This lid closes a 450 W supply and carries its fan. Dimensions run from the case's front left lower corner: x right, y back, z up.

- Case sides: inner faces at x 1.52 and 122.48. M3 screws enter through both at y 39 and 201, z 27.7, and must earth the lid. Ledges inside both, at y 27 and 187, lie at z 14.76.
- Rear wall: inner face at y 223.48.
- Terminal block: top at z 19.9. Its 7 mm screw heads, at y 8.1, are driven from above.
- Transformer: top at z 33.55. Nothing may pass z 40.
- Fan: 60 square, 45 g, axis at (36.7, 176.5), holes on a 50 square. It blows upward.
- Chokes near (42, 70) and (103, 86) want incoming air.
- Label: 117.6 x 14.8, centred at (62, 24.6).

No finger may pass through it. Units travel by truck. We build 100,000 a year.

The fan needs a large outlet that still stops a finger, so two rings of six curved slots lie over it, each slot 6 mm wide with 2 mm webs. Five straight slots, 5 wide, let air in toward the chokes.

The lid is 0.76 mm galvanised steel from a progressive die. The zinc comes on the coil, which saves a coating step, and its bare surface earths the lid through the screws. With the top at z 35, the underside clears the transformer by 0.7.

Four legs stand on the case's ledges and set the height, so it does not depend on the screws. Plain sheet would give an M3 screw one and a half turns. Drawn collars make the thread 1.66 deep, just over three turns. At 0.5 N m a screw pulls about 0.5 / (0.2 x 0.003) = 830 N, while three turns shear over some 8 mm² of steel and at 160 MPa strip at 1.3 kN. That is enough for the lid, though a screw driven much harder strips its collar before it breaks.

The front edge at y 15.6 leaves the terminal screws open to a driver. An apron drops from it to z 23.5, leaving 3.6 above the block. Two diagonal countersunk screws carry the fan.

The model, in CadQuery:

```python
"""Lid."""

import cadquery as cq

SIDES = (-1, 1)
M3, M4 = 3, 4
WIDTH, LENGTH, HEIGHT, WALL = 124, 225, 35, 1.52
CORNER_GAP = 0.3
SIDE_MOUNT_YS, SIDE_MOUNT_Z = (27, 187), 12
LID_T, LID_R, LID_FRONT, LID_REAR = 0.76, 0.76, 15.6, LENGTH - WALL - CORNER_GAP
LID_PLAY, LID_RELIEF, LID_RELIEF_L, LID_CORNER_R, LID_COLLAR_H = 0.15, 2.4, 4, 0.4, 0.9
LID_W = WIDTH - 2 * (WALL + LID_PLAY)
APRON_H, SKIRT_H, EAR_W, EAR_H = 11.5, 5, 9, 12  # skirts and ears
LID_LEG_W, LID_LEG_H = 6, HEIGHT - SIDE_MOUNT_Z - (M4 + WALL) / 2  # the legs stand on the case's ledges, the tops of M4 collars centred at SIDE_MOUNT_Z
LID_SCREW_YS, LID_SCREW_Z = (39, 201), 27.7
VENT = (35.5, 5)
VENTS = [(35.5, 39.7), (35.5, 69.7), (35.5, 79.7), (35.5, 89.7), (94, 79.7)]
FAN_X, FAN_Y = 36.7, 176.5
GRILLE_RINGS, GRILLE_SLOT, GRILLE_WEB, GRILLE_R = ((26.5, 0), (18.5, 30)), 6, 2, 2.3  # radius, first web's angle
HUB_HOLE_D, HUB_HOLES = 3.5, [(FAN_X + a * 4.5, FAN_Y + b * 4.5) for a in SIDES for b in SIDES]
SPARE_HOLE_D, SPARE_HOLES = 3, [(FAN_X + s * 27, 114.7) for s in SIDES]
FAN_HOLES = 50
FAN_SCREW_CLEAR, FAN_SCREW_SINK = 5.2, 6.3
FAN_SCREWS = [(FAN_X + s * FAN_HOLES / 2, FAN_Y - s * FAN_HOLES / 2) for s in SIDES]
FAN_TOP = HEIGHT - LID_T


def grille_ring(radius, first_web):
    """A ring of six curved slots, about the fan's axis."""
    webs = (
        cq.Workplane("XY")
        .polarArray(radius, 0, 360, 6)
        .rect(2 * GRILLE_SLOT, GRILLE_WEB)
        .extrude(LID_T)
    )
    return (
        cq.Workplane("XY")
        .circle(radius + GRILLE_SLOT / 2)
        .circle(radius - GRILLE_SLOT / 2)
        .extrude(LID_T)
        .cut(webs)
        .edges("|Z")
        .fillet(GRILLE_R)
        .rotate((0, 0, 0), (0, 0, 1), first_web)
    )


length = LID_REAR - LID_FRONT
lid = (
    cq.Workplane("XY", origin=(WIDTH / 2, LID_FRONT, HEIGHT - SKIRT_H))
    .box(LID_W, length, SKIRT_H, centered=(True, False, False))
    .edges(">Z and (not >Y)")
    .fillet(LID_R + LID_T)
)

# apron
apron = cq.Workplane("XY", origin=(WIDTH / 2, LID_FRONT, HEIGHT - APRON_H)).box(
    LID_W - 2 * (LID_T + CORNER_GAP), LID_T, APRON_H - SKIRT_H, centered=(True, False, False)
)
lid = lid.union(apron)

# ears and legs
for ys, width, drop in ((LID_SCREW_YS, EAR_W, EAR_H), (SIDE_MOUNT_YS, LID_LEG_W, LID_LEG_H)):
    lid = lid.union(
        cq.Workplane("XY", origin=(WIDTH / 2, 0, HEIGHT - drop))
        .pushPoints([(0, y) for y in ys])
        .box(LID_W, width, drop - SKIRT_H, centered=(True, True, False))
    )

room = (
    cq.Workplane("XY", origin=(WIDTH / 2, LID_FRONT + LID_T, FAN_TOP - LID_LEG_H))
    .box(LID_W - 2 * LID_T, length, LID_LEG_H, centered=(True, False, False))
    .edges(">Z and (not >Y)")
    .fillet(LID_R)
)
lid = lid.cut(room)

# corner reliefs
for relief, depth in ((LID_RELIEF, LID_RELIEF), (LID_T + CORNER_GAP, SKIRT_H)):
    lid = lid.cut(
        cq.Workplane("XY", origin=(WIDTH / 2, LID_FRONT + length / 2, HEIGHT))
        .rarray(LID_W, length, 2, 2)
        .rect(2 * relief, 2 * LID_RELIEF_L)
        .extrude(-depth)
    )

# the edges across the sheet's thickness at the corners of its outline
lid = lid.edges("%LINE").filter(lambda e: abs(e.Length() - LID_T) < 0.001).fillet(LID_CORNER_R)

for radius, first_web in GRILLE_RINGS:
    lid = lid.cut(grille_ring(radius, first_web).translate((FAN_X, FAN_Y, FAN_TOP)))

lid = (
    lid.copyWorkplane(cq.Workplane("XY", origin=(0, 0, HEIGHT)))
    .pushPoints(VENTS)
    .slot2D(*VENT)
    .cutBlind(-LID_T)
    .pushPoints(HUB_HOLES)
    .hole(HUB_HOLE_D)
    .pushPoints(SPARE_HOLES)
    .hole(SPARE_HOLE_D)
    .pushPoints(FAN_SCREWS)
    .cskHole(FAN_SCREW_CLEAR, FAN_SCREW_SINK, 90)
)

# tapped collars inside the ears
screws = [(y, LID_SCREW_Z) for y in LID_SCREW_YS]
for x, inward in ((WALL + LID_PLAY, 1), (WIDTH - WALL - LID_PLAY, -1)):
    lid = lid.union(
        cq.Workplane("YZ", origin=(x, 0, 0))
        .pushPoints(screws)
        .circle((M3 + LID_T) / 2)
        .extrude(inward * (LID_T + LID_COLLAR_H))
    )
lid = lid.cut(cq.Workplane("YZ").pushPoints(screws).circle(M3 / 2).extrude(WIDTH))

result = lid
```
